In a robot's tool head this piece carries the bearing of the turning flange and the outer end of its pinion shaft. Datum: the tool axis and the joint face to the head body; depth runs forward.

- Crossed roller bearing 70 × 100 × 13 mm, from 12 to 25 mm depth. A separate retainer with a 100 mm spigot enters 2 mm ahead of it and clamps it.
- Pinion shaft: axis 52 mm to one side; bearing 8 × 19 × 6 mm, entering from the joint face, with 0.2 mm for a shim.
- A gear hub of 77 mm turns through the middle.
- Eight M4 screws on 110 mm run from the retainer into the body. Two 4 mm dowels on the same circle lie square to the pinion's direction, with the first screws 22.5° from them.
- A 4 mm gauge pin locates in the front, 68 mm out on the pinion's side.
- Tilting load 56 N m; pinion load 0.6 kN.
- 400 a year.

Gear mesh depends on the distance between the two bearing seats, so one solid piece holds both. It is milled from 6061-T6 plate in two set-ups, with the small seat held to 0.04 mm from the large one.

The depth is 27 mm: 12 behind the roller bearing, 13 for it and 2 for the retainer's spigot. The 100 mm seat lies in a round body of 120 mm. That leaves a 10 mm wall, with the eight 4.5 mm screw holes in its middle.

A lobe of 25 mm radius surrounds the pinion's bearing, so only that side of the head grows. The small seat is 6.2 mm deep and 0.012 mm under the bearing's size for a light press. A shallow relief behind it keeps the inner ring free.

The central way is 79 mm, 1 mm clear of the gear hub all round. Between it and the small seat 3 mm of wall remain. A blind 4 mm hole in the lobe's front takes the gauge pin.

CAD program (build123d, mm):

```python
"""Flange housing. The tool axis, J6, is Y, and forward is -Y; the joint face lies at y = -93, and the pinion on the side of +X."""

import math
from functools import cache
from typing import NamedTuple
from build123d import *

LEAD = 0.5  # lead-in chamfer of seats
SLIP = 0.04
M7 = 0.012
FLOAT = 0.2  # how much deeper than its ring the seat of a bearing is that isn't clamped
PITCH = {3: 0.5, 4: 0.7, 5: 0.8, 6: 1, 8: 1.25, 10: 1.5, 12: 1.75, 16: 2}
CLEAR = {3: 3.4, 4: 4.5, 5: 5.5, 6: 6.6, 8: 9, 10: 11, 12: 13.5, 16: 18}
SINK = {3: 6.5, 4: 8, 5: 10, 6: 11, 8: 15, 10: 17, 12: 20, 16: 32}  # counterbores and spot faces
X, Y, Z = Vector(1, 0, 0), Vector(0, 1, 0), Vector(0, 0, 1)
SMALL_ZERO_PIN = 4
J6_ZERO_R = 68
HEAD_R = 60
LOBE_R = 25
HEAD_SPLIT = 93
HEAD_FRONT = 120
J6_MODULE = 1
J6_PINION = 17
J6_WHEEL = 87
TRANSFER_X = J6_MODULE * (J6_PINION + J6_WHEEL) / 2
NOSE_BEARING = (8, 19, 6)
ROLLER = (70, 100, 13)
HEAD_CIRCLE, HEAD_SCREWS = 110, 8
ROLLER_SUNK = 2


def polar(r, angle):
    return r * math.cos(math.radians(angle)), r * math.sin(math.radians(angle))


def facing(point, out):
    """The plane through a point that looks along out; its x is the next axis after that one."""
    out = Vector(out)
    across = Y if abs(out.X) > 0.9 else Z if abs(out.Y) > 0.9 else X
    return Plane(Vector(point), x_dir=across - out * across.dot(out), z_dir=out)


def ring(centre, axis, circle, angles, start=0):
    """Points on a bolt circle about X, Y or Z, at given angles or so many evenly spaced."""
    angles = [start + 360 * k / angles for k in range(angles)] if isinstance(angles, int) else angles
    return [facing(centre, axis).from_local_coords(polar(circle / 2, a)) for a in angles]


class Holes(NamedTuple):
    """Holes that start at points and run against out. kind: tapped, plain or reamed; sink: a counterbore's diameter and how far above the points it starts;
    fine: the pitch of a fine thread; onward: how deep the tap drill goes, where it opens a passage; mouth: the chamfer of a hole that stays open."""
    points: list
    out: Vector
    d: float
    depth: float
    kind: str = "plain"
    through: bool = False
    sink: tuple = None
    fine: float = 0
    onward: float = 0
    mouth: float = 0

    def places(self, lift=0):
        return [facing(Vector(p) + self.out * lift, self.out).location for p in self.points]

    @property
    def pitch(self):
        return self.fine or PITCH[self.d]

    @property
    def core(self):
        """The tap drill and its depth."""
        return round(self.d - self.pitch + 0.01, 1), self.onward or self.depth + (0 if self.through else 3 * self.pitch)


def cleared(points, out, m, depth, sunk=0):
    return Holes(points, Vector(out), CLEAR[m], depth, "plain", True, (SINK[m], sunk) if sunk else None)


def reamed(points, out, d, depth, through=False):
    return Holes(points, Vector(out), d, depth, "reamed", through)


def drill(*patterns):
    """Cuts hole patterns; threads stand at their major diameter."""
    tools = []
    for holes in patterns:
        bit = [(0, 0), (holes.d / 2, 0), (holes.d / 2, -holes.depth), (0, -holes.depth)]
        if holes.kind == "tapped" and not holes.through:
            bit[3:] = [(holes.core[0] / 2, -holes.depth), (holes.core[0] / 2, -holes.core[1]), (0, -holes.core[1])]
        if holes.mouth:
            bit[1:2] = [(holes.d / 2 + holes.mouth, 0), (holes.d / 2, -holes.mouth)]
        if holes.sink:
            bit[:1] = [(0, holes.sink[1]), (holes.sink[0] / 2, holes.sink[1]), (holes.sink[0] / 2, 0)]
        tool = spun(bit)
        tools += [tool.moved(place) for place in holes.places()]
    add(tools, mode=Mode.SUBTRACT)


def spun(profile):
    return Solid.revolve(Face(Wire.make_polygon([(r, 0, h) for r, h in profile])), 360, Axis.Z)


class Seat(NamedTuple):
    """A round recess: the middle of its floor, the way it opens, its diameter and height. A fit has a lead-in at the height lead; island is what needn't be cut."""
    floor: tuple
    out: Vector
    d: float
    height: float
    lead: float = 0
    island: float = 0


def recess(*seats):
    tools = []
    for s in seats:
        r = s.d / 2
        wall = [(r, s.lead - LEAD), (r + LEAD, s.lead)] if s.lead else [(r, s.height)]
        if s.lead and s.height > s.lead:
            wall.append((r + LEAD, s.height))
        tools.append(spun([(0, 0), (r, 0), *wall, (0, s.height)]).moved(facing(s.floor, s.out).location))
    add(tools, mode=Mode.SUBTRACT)


TRANSFER = Vector(TRANSFER_X, 0, 0)
HEAD_POINTS = lambda s: ring(Y * -s, Y, HEAD_CIRCLE, HEAD_SCREWS, 180 / HEAD_SCREWS)
HEAD_DOWELS = lambda s: ring(Y * -s, Y, HEAD_CIRCLE, 2)


@cache
def head_outline(s):
    """The wrist's head across J6: a ring with a lobe for the pinion."""
    with BuildSketch() as pear:
        Circle(HEAD_R)
        with Locations((TRANSFER_X, 0)):
            Circle(LOBE_R)
        fillet([v for v in pear.vertices() if abs(v.Y) > 5], 30)
    return Plane.XZ.offset(s) * pear.sketch.face()


ROLLER_FRONT = HEAD_FRONT - ROLLER_SUNK
ROLLER_AT = ROLLER_FRONT - ROLLER[2]
GEAR_HUB_D = ROLLER[0] + 7
HOUSING_SEATS = {
    "roller seat": Seat(Y * -ROLLER_AT, -Y, ROLLER[1], HEAD_FRONT - ROLLER_AT, HEAD_FRONT - ROLLER_AT),
    "relief": Seat(Y * (2 - ROLLER_AT), -Y, ROLLER[1] - 12, 2),
    "way": Seat(Y * -HEAD_SPLIT, -Y, GEAR_HUB_D + 2, ROLLER_AT - 2 - HEAD_SPLIT),
    "nose bearing": Seat(TRANSFER - Y * (HEAD_SPLIT + NOSE_BEARING[2] + FLOAT), Y, NOSE_BEARING[1] - M7, NOSE_BEARING[2] + FLOAT, NOSE_BEARING[2] + FLOAT),
    "nose relief": Seat(TRANSFER - Y * (HEAD_SPLIT + NOSE_BEARING[2] + 1.5), Y, NOSE_BEARING[1] - 4, 1.5)}
HOUSING_HOLES = {
    "screws": cleared(HEAD_POINTS(HEAD_FRONT), -Y, 4, HEAD_FRONT - HEAD_SPLIT),
    "dowels": reamed(HEAD_DOWELS(HEAD_SPLIT), Y, 4 + SLIP, 7),
    "zero": reamed([(J6_ZERO_R, -HEAD_FRONT, 0)], -Y, SMALL_ZERO_PIN, 8)}  # for a gauge that sits on the tool flange's dowel hole

with BuildPart() as housing:
    extrude(head_outline(HEAD_SPLIT), amount=HEAD_FRONT - HEAD_SPLIT, dir=-Y)
    chamfer(housing.faces().sort_by(Axis.Y)[0].edges(), 1)
    recess(*HOUSING_SEATS.values())
    drill(*HOUSING_HOLES.values())

result = housing.part
```
